Wanted: the belt pulley on the input of the hollow gear that turns our robot's head.

The input shaft points down. It is 38 mm outside and 29 mm inside, and its end face, the datum here, has six M2.5 threads on a 33.5 mm circle. The gear's case begins 11 mm above that face, a fixed floor lies 5 mm below it, and the space round the pulley is 76 mm across. A cable guard tube, 26.9 mm in diameter, passes down through the shaft and must not be touched.

The belt has round teeth of 3 mm pitch, is 9 mm wide, and runs with its middle 3.5 mm above the datum. The motor's pulley has 40 teeth and flanges on both sides; the gear must turn at two thirds of the motor's speed.

The shaft does 2,000 rpm (240°/s × 50) and takes up to 2.6 N m: 90 N m / (50 × 0.7). Dry, 15 to 40 °C, 200 a year.

Two thirds of the speed from 40 teeth asks for 60. At 3 mm pitch that gives 56.5 mm over the tips, inside the 76 mm space.

I mill the pulley from 6061-T6 and hard anodise it against the belt's wear. Bore and teeth are cut in one set-up so that the rim runs true at 2,000 rpm. The grooves are drilled, then the rim is milled down to them and the tips are rounded to 0.3 mm.

The pulley is a cup. A 38 mm bore, 9 mm deep, centres it on the shaft, and a 2 mm web lies under the shaft's end for the six screws. They have little to hold: 2.6 N m / 16.75 mm / 6 = 26 N each. The web's 28.5 mm hole clears the guard tube by 0.8 mm all round.

The rim is 11 mm wide for the 9 mm belt and has no flanges, as those on the motor's pulley keep the belt in line. It ends 2 mm below the gear's case.

The model, in CadQuery:

```python
"""Turn pulley. z = 0 is the web's underside, 2 mm below the shaft's end face; z points up, to the gear."""

import math
import cadquery as cq

CLEARANCE = {2: 2.4, 2.5: 2.9, 3: 3.4, 4: 4.5, 5: 5.5, 6: 6.6}
LEAD_IN = 0.5
BELT_PITCH = 3
BELT_CORD = 0.38
GROOVE_D = 1.9
GROOVE_DEPTH = 1.25
TOOTH_TIP_R = 0.3
PULLEY_W = 11
TURN_INPUT_D = 38
TURN_HOLLOW = 29
TURN_TEETH = 60
TURN_PULLEY_WEB = 2


def polar(radius, angle, centre=(0, 0)):
    return centre[0] + radius * math.cos(math.radians(angle)), centre[1] + radius * math.sin(math.radians(angle))


def bolt_circle(pcd, count, start=0, centre=(0, 0)):
    return [polar(pcd / 2, start + k * 360 / count, centre) for k in range(count)]


TURN_INPUT_HOLES = bolt_circle((TURN_INPUT_D + TURN_HOLLOW) / 2, 6)


def tip_radius(teeth):
    return teeth * BELT_PITCH / (2 * math.pi) - BELT_CORD


def toothed(teeth):
    """Round grooves, each blended into the rim by two tip radii."""
    tip, pitch = tip_radius(teeth), 360 / teeth
    groove = tip - GROOVE_DEPTH + GROOVE_D / 2
    hub, reach = tip - TOOTH_TIP_R, GROOVE_D / 2 + TOOTH_TIP_R
    swing = math.degrees(math.acos((groove**2 + hub**2 - reach**2) / (2 * groove * hub)))

    def flank(angle, side):
        x, y = polar(groove, angle)
        blend_x, blend_y = polar(hub, angle + side * swing)
        share = GROOVE_D / 2 / reach
        return x + (blend_x - x) * share, y + (blend_y - y) * share

    outline = cq.Workplane("XY").moveTo(*flank(0, -1))
    for k in range(teeth):
        angle = k * pitch
        following = (k + 1) % teeth * pitch
        outline = (
            outline.threePointArc(polar(tip - GROOVE_DEPTH, angle), flank(angle, 1))
            .tangentArcPoint(polar(tip, angle + swing), relative=False)
            .threePointArc(polar(tip, angle + pitch / 2), polar(tip, angle + pitch - swing))
            .tangentArcPoint(flank(following, -1), relative=False)
        )
    return outline.close()


pulley = (
    toothed(TURN_TEETH)
    .extrude(PULLEY_W)
    .faces(">Z")
    .workplane(origin=(0, 0, 0))
    .cboreHole(TURN_HOLLOW - 0.5, TURN_INPUT_D, PULLEY_W - TURN_PULLEY_WEB)
)

# lead-in at the mouth of the recess, the largest circle inside the rim
pulley = pulley.faces(">Z").edges(cq.selectors.RadiusNthSelector(-2)).chamfer(LEAD_IN)

pulley = (
    pulley.faces(">Z")
    .workplane(origin=(0, 0, 0))
    .pushPoints(TURN_INPUT_HOLES)
    .hole(CLEARANCE[2.5])
)

result = pulley
```
